Slices of doner fall into a warm tray and must lie above the fat, with steam reaching them from below. Two equal plates side by side make that false floor; design one.

Datum: the tray's floor. Inside, the tray is 536 mm wide and 344 mm from front to rear. Four steam pipes rise to 15.5 mm, which is also the highest fat level. The tray's lowest rim is at 22.5 mm, and slices shouldn't slide over it. Each plate bears about 3 kg of meat.

Staff lift the plates out hot and greasy to wash them, and nothing may be left loose in the tray. That makes 400 a year.

The top has to lie between 15.5 and 22.5 mm, so I put it at 19.5 mm. That leaves 2.5 mm over the steam pipes and 3 mm of rim. The front and rear edges are folded down as legs, so the plate stands by itself with no loose feet.

It is 1.5 mm 304, punched and then bent, 265 × 332 mm. Two fit the tray with about 6 mm to spare across and 12 mm from front to rear, and lift out without jamming. Under 3 kg the plate sags about 1 mm over its 332 mm span, still clear of the pipes.

The 261 holes of 6 mm lie in staggered rows, 23.7 by 26.2 mm apart. They pass fat and steam but hold the slices. Punching suits so many equal holes better than cutting each outline. Two 16 mm holes at the middle of the sides each take a hook. They aren't for fingers: the plate comes out hot, and many fingers would stick in 16 mm.

The model, in FreeCAD:

```python
"""Perforated plate.

The origin lies in the middle of the plate's top face, 19.5 mm above the tray's floor: x across the tray, y to the rear, z up.
BATH_Z and SIEVE_TOP are heights above the floor under the machine; the tray stands at 116.
"""

import FreeCAD as App
import Part
from FreeCAD import Vector

SIDES = (-1, 1)
SHEET = 1.52
BATH_Z = (37, 116)
SIEVE_TOP = 137
SIEVE = (265, 332)
SIEVE_PITCH = (23.7, 26.2)
SIEVE_COUNT = (11, 13)
SIEVE_HOLE = 6
FINGER_HOLE = 16  # takes a hook, not a finger


def rounded_block(length, width, bottom, top, r):
    """A block centred on the z axis, its two top edges along x rounded."""
    block = Part.makeBox(length, width, top - bottom, Vector(-length / 2, -width / 2, bottom))
    edges = [e for e in block.Edges
             if abs(e.CenterOfMass.z - top) < 1e-6 and abs(e.CenterOfMass.x) < 1e-6]
    return block.makeFillet(r, edges)


def disc(d, z, at):
    """Upright cylinders at the points."""
    return [Part.makeCylinder(d / 2, z[1] - z[0], Vector(x, y, z[0])) for x, y in at]


FINGER_AT = [(s * (SIEVE_COUNT[0] - 1) / 2 * SIEVE_PITCH[0], 0) for s in SIDES]
SIEVE_HOLES = [((i - (SIEVE_COUNT[0] - 1 - k) / 2) * SIEVE_PITCH[0], (j - (SIEVE_COUNT[1] - 1 - k) / 2) * SIEVE_PITCH[1])
               for k in (0, 1) for i in range(SIEVE_COUNT[0] - k) for j in range(SIEVE_COUNT[1] - k)]

leg = SIEVE_TOP - BATH_Z[1] - SHEET

# bent sheet: inside radius SHEET, outside radius twice that
outside = rounded_block(SIEVE[0], SIEVE[1], -leg, 0, 2 * SHEET)
inside = rounded_block(SIEVE[0] + 2, SIEVE[1] - 2 * SHEET, -leg - 1, -SHEET, SHEET)
part = outside.cut(inside)

through = (-SHEET - 1, 1)
holes = disc(SIEVE_HOLE, through, [p for p in SIEVE_HOLES if p not in FINGER_AT])
holes += disc(FINGER_HOLE, through, FINGER_AT)

result = part.cut(Part.makeCompound(holes))
Part.show(result)
```
